- Pivot for the free end of a small tilting camera, which swings from 30 degrees up to 100 down; its cables run out along the pivot axis.
- Datum: the underside of the pin's head; depths run toward the camera.
- Support wall: from 0 to 0.9 mm deep, with a 5.15 mm hole. Outside it, a head seat 6.04 mm across and 1.7 mm deep.
- Ball bearing 5 x 8 x 2 mm in the camera: from 1.3 to 3.3 mm deep. No press force may pass through its balls.
- A stud on the outer cover ends 1.85 mm outside the datum and keeps the pin from leaving.
- The camera's plug, 2.6 x 1 mm across and 10 mm long, must pass endwise, and its two 0.7 mm cables then flex there.
- Load: at most 0.7 N, in a hard landing.
- 20,000 a year.

The plug sets the inside and the bearing the outside. The plug measures 2.8 mm corner to corner, so a 3.8 mm bore passes it with 1 mm to spare. The shank is 4.98 mm, which leaves a wall of 0.59 mm. At 0.7 N that is ample.

I turn it from free-cutting brass, which gives a thin, round wall and a clean bore without grinding.

The 0.02 mm of clearance in the bearing lets the pin slip in by hand, so the balls see no assembly force. The shank is 3.3 mm long and ends level with the bearing's far side. The 6 mm head is 1.7 mm thick and fills its seat; the cover's stud then leaves it 0.15 mm of play. Both mouths of the bore are eased by 0.2 mm, because the cables rub there each time the camera tilts.

The part in OpenSCAD (millimetres):

```openscad
// Tilt pin.
// Hollow, with eased mouths for the camera's cables; its origin is under the head, and the brief's depths run along -z. The head slips into its seat outside the support wall and is kept by the outer cover's stud.

$fn = 96;

BARREL_X = 11.3;
IDLER = [5, 8, 2];
PIN_SEAT = 12.6;
PIN_HEAD = [6, 1.7];
PIN_BORE = 3.8;  // the bore passes the camera's plug (2.6 x 1 across) endwise
PIN_CHAMFER = 0.2;
PIN_D = IDLER[0] - 0.02;  // it slips into the bearing, so that no press loads the balls
PIN_LENGTH = PIN_SEAT - BARREL_X + IDLER[2];

module tilt_pin() {
    r = PIN_D / 2;
    bore = PIN_BORE / 2;
    length = PIN_LENGTH;
    head = PIN_HEAD[0] / 2;
    thick = PIN_HEAD[1];
    c = PIN_CHAMFER;

    rotate_extrude()
        polygon([
            [bore, c - length],
            [bore + c, -length],
            [r - c, -length],
            [r, c - length],
            [r, 0],
            [head - c, 0],
            [head, c],
            [head, thick],
            [bore + c, thick],
            [bore, thick - c]
        ]);
}

tilt_pin();
```
